- Needed: an end stop that keeps a ball cage from running off the free end of a guide post. The post hangs down from the upper half of a stamping die.
- Post: 50.8 mm in diameter, with a flat end and an M8 thread, 22 mm deep, on its axis.
- Cage: 62 mm outside, 51.8 mm inside, about 0.3 kg. When the press opens it can drop up to 38 mm onto the stop: 0.3 x 9.81 x 0.038 = 0.11 J, up to 60 times a minute.
- On every closing stroke the post's end, stop included, enters a guide bushing of 63.5 mm bore in the lower half. It must not touch the bore.
- Room beyond the post's end: 50 mm.
- The cage has to come off for service.
- Surroundings: guide oil and stamping oil.
- Four per die, eight a year.

A cage landing with 0.11 J asks little of the material, so this is a plain disc turned from 6061-T6 and painted.

Its diameter lies between two limits. It must reach well past the cage's 51.8 mm bore, yet pass through a 63.5 mm bushing. At 62 mm it covers 5 mm of the cage all round and leaves 0.75 mm a side in the bushing. A 1 mm chamfer on the leading rim helps it enter.

With so little room the disc must sit centrally. One countersunk M8 screw does that, because its cone centres the disc on the post's thread, and no spigot is needed. Removing that screw frees the cage. It must have a locking patch: it alone holds the cap, and a plain screw, oiled and jolted up to 60 times a minute, could work loose and drop cap and cage into the die.

The disc is 7 mm thick at the rim and 8 mm over a 48 mm boss. The countersink is 17.9 mm wide, so the screw head lies flush. It goes 4.5 mm deep and leaves 3.5 mm of metal below the cone.

The model, in CadQuery:

```python
"""Cage cap."""

import cadquery as cq

EDGE = 1
CLEAR = {5: 5.5, 6: 6.6, 8: 9, 10: 11, 12: 13.5, 20: 22}  # ISO 273
CAP_D = 62
CAP_T = 8
CAP_BOSS = 48
CAP_STEP = 1
CAP_SINK = 2.24 * 8

result = (
    cq.Workplane("XY")
    .circle(CAP_D / 2)
    .extrude(CAP_T - CAP_STEP)
    .faces(">Z")
    .edges()
    .chamfer(EDGE)
    .union(cq.Workplane("XY").circle(CAP_BOSS / 2).extrude(CAP_T))
    .faces(">Z")
    .workplane(origin=(0, 0, CAP_T))
    .cskHole(CLEAR[8], CAP_SINK, 90)
)
```
